- After each stroke of an ironworker, a drag brake must stop the eccentric shaft at the top. This part presses the lining onto the shaft's collar.
- Datum: the shaft's axis, seen from the front.
- Collar: 276 mm across, 110 long, turning anticlockwise at 30 rpm.
- Lining: 5 thick, 40 wide, glued inside this part, with a gap of 36° at the right.
- Anchor: a fixed block at the right, its top 27.5 below the axis. An upright M10 bolt passes through it, 178 right of the axis and midway along the collar. A nut, 8.4 high, clamps the part's lower end there.
- Spring: 28 mm outside, round the same bolt, its foot 27.5 above the axis. It presses the upper end down with 280 N, for a drag of up to 280 × 0.138 = 39 N m.
- The lining wears, and the spring must follow it.
- Yearly need: 200.

A thin steel hoop with two ears lets one spring load the whole lining. I use an S235 strip, 40 × 4.76 mm: laser cut, its ears bent first, then rolled to 286 mm inside, which is the collar plus two linings.

- **Flexibility:** the open hoop closes by 3π × 145.4³ / (210,000 × 359) = 0.38 mm per newton. Nearly all of the 280 N therefore reaches the lining.
- **Ears:** the spring presses about 35 mm outside the hoop, which bends the ear's root with 280 × 35 / (40 × 4.76² / 6) = 65 N/mm². S235 yields at 235. The ears run 16 mm past the bolt, so the 28 mm spring sits fully on the upper one.
- **Gap:** 45 mm between the ears holds the nut and leaves 37 mm. Each millimetre of lining wear uses 2π = 6.3 mm of that.
- **Holes:** 11 mm in both ears, so the upper one slides along the bolt.

CAD program (OpenSCAD, mm):

```openscad
// Brake band.

$fn = 360;

T5 = 4.76;
CLEAR_10 = 11;
COLLAR_D = 276;
BRAKE_Y = [216, 256];
LINING_T = 5;
BRAKE_BOLT_X = 178;
BRAKE_EAR = 27.5;
BRAKE_EAR_END = BRAKE_BOLT_X + 16;
BRAKE_BEND = 5;
eps = 0.01;

inside = COLLAR_D / 2 + LINING_T;
end = BRAKE_EAR_END;
half = (BRAKE_Y[1] - BRAKE_Y[0]) / 2;

// Disc with a tongue along +x, the corners between them rounded
module outline(disc_r, ear, length, bend) {
    offset(r = -bend) offset(delta = bend) {
        circle(r = disc_r);
        translate([0, -ear]) square([length, 2 * ear]);
    }
}

module section() {
    difference() {
        outline(inside + T5, BRAKE_EAR, end, BRAKE_BEND);
        outline(inside, BRAKE_EAR - T5, end + eps, BRAKE_BEND + T5);
    }
}

module band() {
    difference() {
        linear_extrude(height = 2 * half, center = true) section();
        translate([BRAKE_BOLT_X, 0, 0])
            rotate([90, 0, 0])
                cylinder(d = CLEAR_10, h = 2 * (BRAKE_EAR + eps), center = true);
    }
}

band();
```
